- Locates the turning half of a drone motor in its bearings. The same motor is used upright and upside down.
- Measure down from the propeller's seat.
- Rotor: a bore of 20 mm from 3 to 19 mm deep, with a recess 27 mm wide and 3 mm deep above it. The propeller covers the recess and is centred by a 12 mm bore, 18 mm deep.
- Two bearings, 17 × 35 × 10 mm, lie at 20 to 30 and 62 to 72 mm. A loose spacer fills the gap between their inner rings.
- An M16 × 1.5 lock nut, 19.6 mm high, closes the stack from below.
- 333 N of thrust in either direction, plus the propeller's rocking. Drive torque does not pass through this part.
- Air and rain reach it.
- 360 a year.

Thrust must be held both ways, so nothing may depend on a press fit alone. A head 26 mm wide and 3 mm high fills the recess and is trapped under the propeller. Below it a 20.05 mm seat is pressed into the rotor's 20 mm bore.

The seat ends in a shoulder on the upper bearing. Shoulder and nut clamp both inner rings and the spacer into one stack, so the bearing seat itself can be a sliding fit of 16.99 mm. The shaft then slides out of the bearings without a puller.

A groove of 13.8 mm diameter separates the thread from the bearing seat and gives the threading tool its run-out. Even there, 333 N over 150 mm² is about 2 MPa. The thread runs on past the nut, so its locking ring is fully engaged.

On top an 11.95 mm spigot, 12 mm high, centres the propeller. 303 stainless turns freely and needs no plating on the fitted diameters. Bearing seat and thread are cut in one chucking.

CAD program (CadQuery, mm):

```python
"""Motor shaft. Pressed into the bell, and sliding in the bearings; its head is trapped under the propeller, so that it holds the thrust either way up.
Z points up to the propeller; its zero is the motor's foot, 84 mm below the propeller's seat."""

import cadquery as cq

LEAD_IN = 0.5
RUNNING = 0.05  # play of a shaft in its reamed hole
MOTOR_H = 84
TOWER_H = 64
BEARING_BORE = 17
SHAFT_SEAT_D, SHAFT_HEAD_D, SHAFT_HEAD_H, PROP_SPIGOT_D, PROP_SPIGOT_H = 20, 26, 3, 12, 12
SHAFT_END_Z, SHAFT_RELIEF_Z, SHAFT_RELIEF_D = -10, (11, 14), 13.8

SHAFT_R, SHAFT_SEAT_R, SHAFT_TOP = BEARING_BORE / 2 - 0.005, SHAFT_SEAT_D / 2 + 0.025, MOTOR_H + PROP_SPIGOT_H
SHAFT_OUTLINE = [(0, SHAFT_END_Z), (7, SHAFT_END_Z), (8, SHAFT_END_Z + 1), (8, SHAFT_RELIEF_Z[0]), (SHAFT_RELIEF_D / 2, SHAFT_RELIEF_Z[0]),
                 (SHAFT_RELIEF_D / 2, SHAFT_RELIEF_Z[1]), (SHAFT_R - LEAD_IN, SHAFT_RELIEF_Z[1]), (SHAFT_R, SHAFT_RELIEF_Z[1] + LEAD_IN),
                 (SHAFT_R, TOWER_H), (SHAFT_SEAT_R - 0.3, TOWER_H), (SHAFT_SEAT_R, TOWER_H + 1), (SHAFT_SEAT_R, MOTOR_H - SHAFT_HEAD_H),
                 (SHAFT_HEAD_D / 2, MOTOR_H - SHAFT_HEAD_H), (SHAFT_HEAD_D / 2, MOTOR_H), ((PROP_SPIGOT_D - RUNNING) / 2, MOTOR_H),
                 ((PROP_SPIGOT_D - RUNNING) / 2, SHAFT_TOP - LEAD_IN), ((PROP_SPIGOT_D - RUNNING) / 2 - LEAD_IN, SHAFT_TOP), (0, SHAFT_TOP)]

shaft = cq.Workplane("XZ").polyline(SHAFT_OUTLINE).close().revolve(360, (0, 0), (0, 1))

result = shaft
```
